A rescue buoy runs only while a magnet sits on its stop switch. The key holds that magnet and is taken off by hand ashore.

Datum: the switch's face, outward positive. Sizes in mm.
- Switch nose: a plain land of 14.8 diameter up to 4.6, then M14 × 1 from 4.8 to the tip at 8. An O-ring, 12 × 2, sits in a groove of 12 floor diameter, centred at 2.65.
- Magnet: 10 diameter, 3 thick, within 2 of the tip; the switch reads it through the end.
- A 1.6 wire bow with a pull strap swings on the key. It is closed in from both sides, 11.5 from the datum.
- A keeper cord, 1.2 thick, runs loosely round the key.
- No straight pull may take the key off, and waves must not loosen it.
- Wet fingers, salt water, sand.
- 600 a year.

A straight pull must fail, so the key is a screwed cup. M14 × 1 over 3.2 mm takes three turns to leave the nose. The thread alone could work loose, so the plain mouth, 15 mm in diameter, bears on the O-ring and squeezes it from 2 to 1.5 mm. That brakes the key and keeps sand out. The ring stands 16 mm across in its groove, so the edge of a mouth that opened to only 15.6 mm could shave it each time the key goes on. This mouth opens to 16.2 mm at the face and narrows to 15 mm over the first 1.6 mm.

The material is stainless 316: it resists salt water and, being practically non-magnetic, doesn't shield the magnet. The key is turned from bar and cross-drilled.

The magnet is glued into a 10.1 mm pocket that starts 9.5 mm from the face, 1.5 mm beyond the nose's tip. A floor of 1.5 mm closes the cup at 14 mm.

The outside is 20 mm in diameter. Wet fingers can slip on a smooth one while the ring brakes the key, so it has a straight knurl of 1 mm pitch from 1 to 7 mm from the face, finished to 20 mm. A groove, 1.5 mm wide, holds the cord, and two blind holes of 1.8 mm, 3 mm deep, take the wire's ends. They stop short of the magnet's pocket, and 1 mm of metal stays between them and the groove.

The part in CadQuery (millimetres):

```python
"""Key. Screws onto the switch, M14 x 1, where its magnet closes the reed. It comes off only by three turns, the first two against its O-ring: a hard pull on the strap opens the bail and leaves the key on."""

import cadquery as cq

CAP_D, CAP_L, PIVOT, PIVOT_DEEP = 20, 14, 11.5, 3  # outside diameter and length; the wire's holes: distance from the face, and depth
KEY_THREAD = 14
CUP_THREAD = (4.8, 8)
CUP_FLOOR = 9.5
CUP_MOUTH = 1
MAGNET = (10, 3)
TETHER_GROOVE = (18.4, 1.5)
TETHER_AT = (0.8, 8.1)
BAIL_WIRE = 1.6
KNURL, KNURL_TEETH, KNURL_DEEP = (1, 7), 63, 0.4  # from, to; so many teeth stand 1 apart


def meridian(outline):
    """The half section of a round piece, from (radius, z) corners."""
    return cq.Workplane("XZ").polyline(outline).close()


def turned(outline):
    return meridian(outline).revolve(360, (0, 0, 0), (0, 1, 0))


def ring_groove(d, z, width):
    """The half section of an outside groove with its floor at that diameter."""
    return [(d / 2, z), (d, z), (d, z + width), (d / 2, z + width)]


CAP_OUTSIDE = [(CAP_D / 2 - 0.4, 0), (CAP_D / 2, 0.4), (CAP_D / 2, CAP_L - 1), (CAP_D / 2 - 1, CAP_L)]
MAGNET_POCKET = [(MAGNET[0] / 2 + 0.05, CUP_FLOOR), (MAGNET[0] / 2 + 0.05, CUP_FLOOR + MAGNET[1])]
PIVOT_D = BAIL_WIRE + 0.2


def cup_inside(d):
    """A plain mouth for the O-ring, with a lead-in that opens wider than the ring, a thread of that diameter, and its relief."""
    (start, end), mouth = CUP_THREAD, (d + CUP_MOUTH) / 2
    return [(mouth + 0.6, 0), (mouth, 1.6), (mouth, start), (d / 2, start), (d / 2, end), (d / 2 + 0.1, end), (d / 2 + 0.1, CUP_FLOOR)]


inside = cup_inside(KEY_THREAD) + MAGNET_POCKET

section = [*inside[::-1], *CAP_OUTSIDE, (0, CAP_L), (0, inside[-1][1])]
groove = ring_groove(TETHER_GROOVE[0], TETHER_AT[1], TETHER_GROOVE[1])
hole = turned([(0, -1), (PIVOT_D / 2, -1), (PIVOT_D / 2, PIVOT_DEEP), (0, PIVOT_DEEP + 0.3 * PIVOT_D)])
knurl = (  # a straight knurl, for wet fingers
    cq.Workplane("XY", origin=(0, 0, KNURL[0]))
    .polarArray(CAP_D / 2, 0, 360, KNURL_TEETH)
    .polygon(4, 2 * KNURL_DEEP)
    .extrude(KNURL[1] - KNURL[0])
)

cap = turned(section).cut(turned(groove)).cut(knurl)
for side in (1, -1):
    cap = cap.cut(hole.rotate((0, 0, 0), (0, 1, 0), -90 * side).translate((side * CAP_D / 2, 0, PIVOT)))

result = cap
```
